Inside a robot wrist's iron neck, a hollow shaft must run in a 35 x 62 x 14 mm ball bearing. The neck is 104 mm across outside and has an 84 mm bore, 30 mm long, open toward the gearbox and ending at a small shoulder, and the shaft goes in from that side with a bevel gear of 79 mm tip diameter already on its front. Behind the bearing the shaft is 40 mm thick; at peak the gear loads it with 2.3 kN sideways and 0.6 kN along the axis, back toward the gearbox. The bearing must come out again for repair, the room runs in oil, and 50 wrists a year are built.

A 62 mm seat cut straight into the neck would block the 79 mm gear. So the bearing gets a housing of its own, which enters behind the gear as part of the shaft unit.

The bush fills the bore's 30 mm and is pressed in with 0.06 mm of interference. The axial load tries to push it out, but about 17 MPa x 7,900 mm² x 0.12 holds some 16 kN by estimate, against 0.6 kN.

The bearing's seat is 14 mm deep, at the gear's end, and its floor takes the axial load. Behind it a 56 mm bore passes the shaft with 8 mm all round. Four M6 threads in the rear face take a puller.

C45 is turned and left soft, since nothing runs on it. Seat and outside are ground in one holding, so the shaft runs true to the neck.

The seat is ground to 62.02 mm, since pressing the bush into the neck closes it by 0.02 mm with the bearing already inside; it ends at about 62.00 mm. A usual press fit, 0.015 mm under the bearing's size, would with that closing take nearly 0.03 mm off the bearing's internal clearance, of which a normal one has 0.02 mm at most, so it would run jammed. The gear's load doesn't turn with the shaft, so the outer ring needs no press fit. The bearing is ordered with C3 clearance, since its press fit on the shaft takes 0.01 mm, and a normal one may have only 0.006 mm.

The model, in build123d:

```python
"""Neck bush. z runs along the shaft toward the gear; zero is where the gear's axis meets its mate's, 62 mm in front of the bush."""

import math
from collections import namedtuple
from functools import cache
from build123d import *

X, Y, Z = Vector(1, 0, 0), Vector(0, 1, 0), Vector(0, 0, 1)
HEAVY_PRESS = 0.06
SEAT_CLOSES = 0.02  # what the press into the neck takes off the bearing's seat, which is ground wider by as much
LEAD = 0.5  # lead-in chamfer
PITCH = {3: 0.5, 4: 0.7, 5: 0.8, 6: 1, 8: 1.25, 10: 1.5, 12: 1.75, 14: 2, 16: 2, 20: 2.5, 24: 3}


def polar(r, angle):
    return r * math.cos(math.radians(angle)), r * math.sin(math.radians(angle))


def circle_of(count, d, start=0):
    return [polar(d / 2, start + 360 * k / count) for k in range(count)]


def facing(at, way, x=None):
    """A plane at a point with its z along way; its x is the model's x where it can be, else the model's y."""
    way = Vector(way).normalized()
    x = Vector(x) if x is not None else Y if abs(way.X) > 0.99 else X
    return Plane(origin=at, x_dir=x - way * x.dot(way), z_dir=way)


def on(at, way, x=None):
    return Location(facing(at, way, x))


def rod(d, at, way, length, d2=None):
    """A cylinder or cone from a point along a direction."""
    if d2 is None:
        return Solid.make_cylinder(d / 2, length, facing(at, way))
    return Solid.make_cone(d / 2, d2 / 2, length, facing(at, way))


def polygon(points, radius=0):
    """A sketch through corner points, rounded by one radius."""
    area = sum(a[0] * b[1] - b[0] * a[1] for a, b in zip(points, [*points[1:], points[0]]))
    with BuildSketch(mode=Mode.PRIVATE) as shape:
        Polygon(*(points if area > 0 else points[::-1]), align=None)
        if radius:
            fillet(shape.vertices(), radius)
    return shape.sketch


def slot_shape(length, width, high, at):
    with BuildSketch(mode=Mode.PRIVATE) as outline:
        SlotOverall(length, width)
    return Solid.extrude(at * outline.face(), at.z_dir * high)


def spun(points, at=(0, 0, 0), way=Z, radius=0):
    """A solid of revolution through (radius, height) points; corners off the axis may be rounded."""
    face = polygon(points).face()
    if radius:
        face = face.fillet_2d(radius, [v for v in face.vertices() if v.X > 0 and points[0][1] != round(v.Y, 3) != points[-1][1]])
    return on(at, way) * Solid.revolve(Plane.XZ * face, 360, Axis.Z)


def both_ends(d):
    """A step's diameter at its start and at its end: a taper is given as the two."""
    return d if isinstance(d, tuple) else (d, d)


def contour(steps, inside=False, lead=LEAD, seal=None):
    """(radius, z) points along steps (start z, (diameter, end z), ...), with a lead-in on every outer corner. seal: (z, across, along) of a longer one."""
    z, points, side = steps[0], [], -1 if inside else 1
    sizes = [(None, None), *(both_ends(d) for d, _ in steps[1:]), (None, None)]
    for k, (_, end) in enumerate(steps[1:], 1):
        r0, r1 = (d / 2 for d in sizes[k])
        slope = (r1 - r0) / (end - z)
        first, last = (0 if d == 0 else lead if o is None else max(0, min(lead, side * (d - o) / 2)) for d, o in zip(sizes[k], (sizes[k - 1][1], sizes[k + 1][0])))
        first, last = (seal[1:] if seal and size and seal[0] == at else (size, size) for at, size in ((z, first), (end, last)))
        points += [(r0 - side * first[0], z), (r0 + slope * first[1], z + first[1]), (r1 - slope * last[1], end - last[1]), (r1 - side * last[0], end)]
        z = end
    return [p for k, p in enumerate(points) if k == 0 or math.dist(p, points[k - 1]) > 1e-6]


def turn(outside, inside=None, mode=Mode.ADD, nose=None, mouth=None):
    """Revolves a stepped piece about z. nose, mouth: a seal's lead-in, outside and inside."""
    bore = contour(inside, True, seal=mouth) if inside else [(0, outside[0]), (0, outside[-1][1])]
    revolve(Plane.XZ * polygon(contour(outside, seal=nose) + bore[::-1]), Axis.Z, mode=mode)


Cut = namedtuple("Cut", "kind at way d depth rough pitch tip lead run", defaults=(0, 0, 0, (LEAD, LEAD), None))


def tapped(points, way, d, depth, pitch=None):
    return [Cut("tap", Vector(p), way, d, depth, pitch=pitch or PITCH[d]) for p in points]


def machine(cuts):
    """Takes faces, bores and holes out of the piece being built."""
    holes = []
    for c in cuts:
        if c.kind == "face":
            add(rod(c.d, c.at, c.way, c.depth + 1), mode=Mode.SUBTRACT)
            continue
        if c.kind == "back":
            add(rod(c.d, c.at, -c.way, c.depth) - rod(c.rough, c.at, -c.way, c.depth), mode=Mode.SUBTRACT)
            continue
        if c.kind == "side":
            add(slot_shape(c.run.length + c.d, c.d, c.depth, facing(c.at + c.run / 2, -c.way, c.run)), mode=Mode.SUBTRACT)
            continue
        r = c.d / 2
        mouth = [(r + c.lead[0], 1), (r + c.lead[0], 0), (r, -c.lead[1])] if c.kind == "seat" else [(r, 1)]
        core, past = (r - c.pitch / 2, 2 * c.pitch) if c.kind == "tap" else (r - 0.1, 1) if c.kind == "ream" else (0, 0)
        floor = [(core, -c.depth), (core, -c.depth - past)] if past else []
        tool = spun([(0, 1), *mouth, (r, -c.depth), *floor, (0, -c.depth - past - c.tip)], c.at, c.way)
        if c.kind in ("bore", "seat"):
            add(tool, mode=Mode.SUBTRACT)
        else:
            holes.append(tool)
    if holes:
        add(holes, mode=Mode.SUBTRACT)


NECK_BORE = 84
NECK_SEAT_X = -62
BEARINGS = {"6903": (17, 21.2, 30, 7), "6202": (15, 21.7, 35, 11), "6007": (35, 43.7, 62, 14), "NNF 5008": (40, 49, 68, 38), "NNF 5010": (50, 60, 80, 40)}  # bore, inner ring, outside, width
NECK_BUSH = ((-92, (NECK_BORE + HEAVY_PRESS, NECK_SEAT_X)), (-92, (56, -76), (BEARINGS["6007"][2] + SEAT_CLOSES, NECK_SEAT_X)))
NECK_BUSH_CUTS = tapped([(*p, NECK_BUSH[0][0]) for p in circle_of(4, 70)], -Z, 6, 10)  # for a puller


@cache
def make_neck_bush():
    with BuildPart() as bush:
        turn(*NECK_BUSH)
        machine(NECK_BUSH_CUTS)
    return bush.part


result = make_neck_bush()
```
